- Guides and seals a microscope sample holder that is pushed by hand into a plasma cleaning chamber.
- Datum: the outer face of the chamber's wall. The holder's tip must stop 73 mm inside it.
- Holder, measured from its tip: at most 11.92 mm thick up to 118 mm, widening to a 15 mm barrel from 121 mm on; O-ring at 110 mm, sealing in a 12 mm bore; 3 mm guide pin at 235 mm, pointing down; 52 mm grip from 240 mm, which is the stop.
- Mounting: a stainless flange on the wall, 6 mm thick with a 20 mm bore. Its sealing face, with a groove 1.55 mm deep, is cut once the sleeve is in it.
- The housing has a 30 mm hole round the sleeve, 56 mm out.
- Vacuum draws the holder in with 0.101 x 113 mm² = 11 N; the grip weighs 0.28 kg.
- Clean vacuum with oxygen plasma products.
- 60 a year.

A holder 240 mm long with its tip 73 mm inside the wall puts the mouth 167 mm out. The grip stops there.

I turn the sleeve from 304, which welds to the flange and stays bare in oxygen. Outside it is a plain 24 mm, 3 mm clear of the housing's hole all round. The guide bore is 15.25 mm for the 15 mm barrel. The 12 mm seal bore starts 124 mm inside the mouth, only 6 mm before the O-ring's final place, so the ring rubs over a short way. A cone from 13 to 12 mm leads it in.

The slot for the pin is 3.5 mm wide and 7.5 mm long. The pin reaches 6.5 mm, so the grip seats first.

At the flange a 19.95 mm spigot ends 2.5 mm short of the wall, deeper than the groove. Its end is bored to 16 mm, which leaves a 2 mm lip to melt instead of a 4 mm wall. The seal bore is reamed after welding, so distortion does not reach the ring.

The model, in CadQuery:

```python
"""Chamber holder sleeve. z = 0 is the outer face of the chamber's wall, z points out to the mouth, and -y is down."""

import math
import cadquery as cq

KF_TUBE = 20
KF_BORE = 16
DRILL_POINT = math.tan(math.radians(20))  # slope of a 140 degree point
CHAMBER = cq.Vector(133, 90, 107)
BODY_W = 152
FLANGE_T = 6
CHAMBER_SEAT = CHAMBER.x + BODY_W / 2
CHAMBER_MOUTH = 376
SEAL_BORE = 12
SEAL_END = 116
SEAL_LEAD = (0.5, 1.5)
SPIGOT_D, SPIGOT_END, WELD_LIP = KF_TUBE - 0.05, 2.5, 2  # the seam lies deeper than the ring's groove; face, groove and seal bore are cut after welding
BARREL_D, HOLDER_L = 15, 240  # from the tip to the grip
HOLDER_SLEEVE_D = 24
BARREL_PLAY = 0.25  # a barrel of bright bar in a drilled guide
COLLAR_D = 29
GUIDE_SLOT = (3.5, 7.5)


def turned(points):
    """A half section of (radius, z), revolved about z."""
    return cq.Workplane("XZ").polyline(points).close().revolve(360, (0, 0, 0), (0, 1, 0))


def seal_step(length):
    """Where the seal bore of a sleeve begins, from its flange."""
    return length - HOLDER_L + SEAL_END


def sleeve_inside(length):
    """From the mouth to the flange: guide bore, the drill's cone, the ring's lead-in, seal bore, weld lip and spigot."""
    guide, seal, step = (BARREL_D + BARREL_PLAY) / 2, SEAL_BORE / 2, seal_step(length)
    lead, mouth = seal + SEAL_LEAD[0], step + SEAL_LEAD[1]
    return [(guide + 0.8, length), (guide, length - 2), (guide, mouth + (guide - lead) * DRILL_POINT), (lead, mouth), (seal, step),
            (seal, SPIGOT_END + WELD_LIP), (KF_BORE / 2, SPIGOT_END + WELD_LIP), (KF_BORE / 2, SPIGOT_END), (SPIGOT_D / 2, SPIGOT_END), (SPIGOT_D / 2, FLANGE_T)]


def pin_slot(length):
    """In the underside of the mouth, for the holder's pin."""
    return (
        cq.Workplane("XZ", origin=(0, 0, length))
        .slot2D(2 * GUIDE_SLOT[1], GUIDE_SLOT[0], 90)
        .extrude(COLLAR_D / 2)
    )


length = CHAMBER_MOUTH - CHAMBER_SEAT

r = HOLDER_SLEEVE_D / 2
sleeve = turned([*sleeve_inside(length), (r, FLANGE_T), (r, length - 0.5), (r - 0.5, length)])
sleeve = sleeve.cut(pin_slot(length))

result = sleeve
```
